A toothed belt tilts the crawler's camera. Its driven pulley has 32 teeth, and we need the driving one, with a reduction of two. The belt is HTD, 3 mm pitch and 6 mm wide.

Datum: the outer face of the arm that the belt runs along. The belt occupies 1.5 to 7.5 mm from it. The shaft is 5 mm, from a shoulder at 1.3 mm to its end at 8.5 mm, with a flat 2 mm from the axis that begins at 2.3 mm. A cover closes the space at 9.1 mm, and its nearest wall is 10.5 mm from the shaft's axis. The driven pulley guides the belt on the arm's side only, so yours has to guide it on the other.

A clutch limits the shaft to about 0.5 N m. Dry gas, no oil. 100 a year.

A reduction of two from 32 teeth gives 16 teeth, and a pitch diameter of 16 x 3/π = 15.3 mm. At 0.5 N m the belt pulls with 0.5/0.00764 = 65 N, light work for 6061 aluminium.

The belt needs guiding on the cover's side, so I leave one flange there, 0.8 mm thick and 17.7 mm across. It is part of the pulley. The tooth grooves are 2 mm wide with round floors, and an end mill cuts them along the axis down to the flange, where a hob would have no run-out.

The whole pulley is 7.2 mm wide. It fills the shaft from shoulder to end, gives the 6 mm belt 6.4 mm of teeth, and stops 0.6 mm short of the cover.

A hub for the screw would not fit in that width. The M2.5 set screw therefore goes in through the floor of a groove, at half width, and bears on the shaft's flat below the belt.

The part in build123d (millimetres):

```python
"""Small pulley. z = 0 is the flange's outer face, 8.5 mm from the arm, and z runs toward the arm."""

import math
from build123d import *

BELT_PITCH = 3
SMALL_PULLEY = 16
PULLEY_W = 7.2
PULLEY_FLANGE = 0.8
X = Vector(1, 0, 0)
Y = Vector(0, 1, 0)
UP, DOWN = (Align.CENTER, Align.CENTER, Align.MIN), (Align.CENTER, Align.CENTER, Align.MAX)


def facing(point, normal, across=None):
    return Location(Plane(origin=point, z_dir=normal, x_dir=across))


def on_x(x, way, points):
    """Places (y, z) on a face at x that looks along way * X."""
    return [facing((x, y, z), way * X, Y) for y, z in points]


def bore(places, d, depth):
    with Locations(*places):
        Cylinder(d / 2, depth, align=DOWN, mode=Mode.SUBTRACT)


PITCH_LINE = 0.38  # the belt's cords lie this far outside a pulley's teeth


def pulley_r(teeth):
    return teeth * BELT_PITCH / (2 * math.pi)


teeth = SMALL_PULLEY
hole = 5
screw = 2.5

tip = pulley_r(teeth) - PITCH_LINE
with BuildPart() as wheel:
    with BuildSketch():
        Circle(tip)
        with PolarLocations(tip + 0.75, teeth):
            SlotOverall(4, 2, mode=Mode.SUBTRACT)
    extrude(amount=PULLEY_W)
    Cylinder(tip + 1.6, PULLEY_FLANGE, align=UP)
    Hole(hole / 2)
    bore(on_x(tip, 1, [(0, PULLEY_W / 2)]), screw, tip)

result = wheel.part
```
